A 32 A circuit breaker needs a strip that the load current heats, and that curls until it pulls a trip slide. Distances run along the strip from the front edge of the copper pad that holds it.

- Pad: flat, 8 mm wide, reaching 7 mm behind the edge. A steel arc runner, 6 mm wide, is welded on the strip's other face there.
- Braid: 3.3 mm across, welded 13 mm ahead, with its centre 1.8 mm to one side of the middle. Current flows from pad to braid.
- Slide: its fork, with a 0.9 mm slot, is centred 24.6 mm ahead. It straddles the other edge, from 1.6 to 3.6 mm off the middle.
- Free movement at the fork, toward the pad's side, at 30 °C: about 1.5 mm at 1.13 times the rated current and 2.4 mm at 1.45 times.
- The slide resists with about 1.5 N; the strip may flex by 0.4 mm at most.
- Loss: at most 3.5 W at 32 A.
- Yearly need: 500,000.

The strip is heater, thermometer and spring in one, so its section has to suit all three. It is blanked from heat-aged bimetal, 0.6 mm thick and 7 mm wide, with its length along the rolling direction. The layer that expands more faces away from the pad, so the tip curls toward the pad's side.

- *Heat:* 13 mm carries the current. At 0.78 ohm mm²/m that gives 0.78 x 0.013 / 4.2 x 32² = 2.5 W.
- *Curl:* with a specific deflection of 15.5e-6/K, 2.4 mm takes 2.4 x 0.6 / (15.5e-6 x 24.6²) = about 150 K of warming. Whether the strip gets that hot is still to be tested.
- *Stiffness:* 3 x 170,000 x 0.126 / 24.6³ = 4.3 N/mm, so 1.5 N costs 0.35 mm.

The width also leaves 0.1 mm between the strip's edge and the bottom of the fork, and holds the braid's weld beside the middle.

At 31.7 mm long, it has 6 mm on the pad for the joint and ends 1.1 mm past the fork's centre. The corners are rounded to 0.5 mm.

The part in CadQuery (millimetres):

```python
"""Bimetal.

X runs forward from the strip's rear end, 6 mm behind the pad's front edge.
Z = 0 is the face on the pad; the layer that expands more is at the top.
"""

import cadquery as cq

BIMETAL_T = 0.6
BIMETAL_W = 7
BIMETAL_L = 31.7

result = (
    cq.Workplane("XY")
    .rect(BIMETAL_L, BIMETAL_W)
    .extrude(BIMETAL_T)
    .translate((BIMETAL_L / 2, 0, 0))
    .edges("|Z")
    .fillet(0.5)
)
```
